Everything in a laser head hangs on this plate, which is bolted to a moving slider.

- Datum: the plate's rear face; x right, z up, forwards out of the head.
- Slider behind it: covers x = -30 to 14 and z = ±37. M4 screws come through it from behind at (-24, ±31) and (0, ±31). Beside the slider 9.5 mm is free behind the plate.
- Head case in front: rim 88 x 80 mm, corners 2.5 mm, with M3 threads at (24, 35) and (±39, -35).
- Heat sink in front: M3 threads at (27, ±16).
- Circuit board: M3 screws from the front at (-14, 22) and (-35.5, -7).
- Camera: M2 screws from the front at (-32, -22.5) and (-18, -22.5).
- Worst load: 180 N upwards on the heat sink at x = 20, 27 mm forwards, if the head is driven onto the work.
- 10,000 a year.

The plate closes the back of the case, so it takes the rim's outline: 88 x 80 mm with 2.5 mm corners. What remains to choose is its thickness.

Three of the joints, to slider, board and camera, need threads in the plate itself. At 4 mm the M4 screws from the slider engage over one diameter, which is enough for aluminium at these loads. The collision twists the part that overhangs the slider: 180 x 27 = 4,900 N mm, and 3 x 4,900 / (80 x 4²) = 11 MPa. That is little for 5052-H32.

The outline is blanked from sheet. The holes are then drilled and tapped in a jig, and the plate is anodised.

Case and sink are screwed on from behind through 3.4 mm holes. The three for the case are countersunk. The two for the sink are plain, as their screw heads have room beside the slider. Board and camera get M3 and M2 threads.

CAD program (OpenSCAD, mm):

```openscad
// Head plate.

$fn = 96;

MOUNT_X = 12;
M3_CLEAR = 3.4;
SUNK_D = 6.72;
WING_Z = 12;
WING_HOLES = [for (x = [-31, 31], z = [-MOUNT_X, MOUNT_X]) [x, WING_Z + z]];
HEAD_W = 88;
HEAD_H = 80;
HEAD_R = 2.5;
PLATE_T = 4;
CASE_BOSSES = [[24, 35], [-39, -35], [39, -35]];
HEAD_SLIDER_HOLES = [for (p = WING_HOLES) [-p[1], p[0]]];
SINK_HOLES = [[27, -16], [27, 16]];
CAMERA = [-25, -22.5];
CAMERA_HOLES = [for (x = [-7, 7]) [CAMERA[0] + x, CAMERA[1]]];
HEAD_BOARD_HOLES = [[-14, 22], [-35.5, -7]];

eps = 0.01;

module holes(points, d) {
    for (p = points)
        translate(p) circle(d = d);
}

module outline() {
    difference() {
        offset(r = HEAD_R)
            square([HEAD_W - 2 * HEAD_R, HEAD_H - 2 * HEAD_R], center = true);
        holes(HEAD_SLIDER_HOLES, 4);
        holes(SINK_HOLES, M3_CLEAR);
        holes(CASE_BOSSES, M3_CLEAR);
        holes(HEAD_BOARD_HOLES, 3);
        holes(CAMERA_HOLES, 2);
    }
}

// 90 degree countersink, open at z = 0
module countersink() {
    translate([0, 0, -eps])
        cylinder(h = SUNK_D / 2 + eps, r1 = SUNK_D / 2 + eps, r2 = 0);
}

module plate() {
    rotate([90, 0, 0])
        difference() {
            linear_extrude(PLATE_T) outline();
            for (p = CASE_BOSSES)
                translate(p) countersink();
        }
}

plate();
```
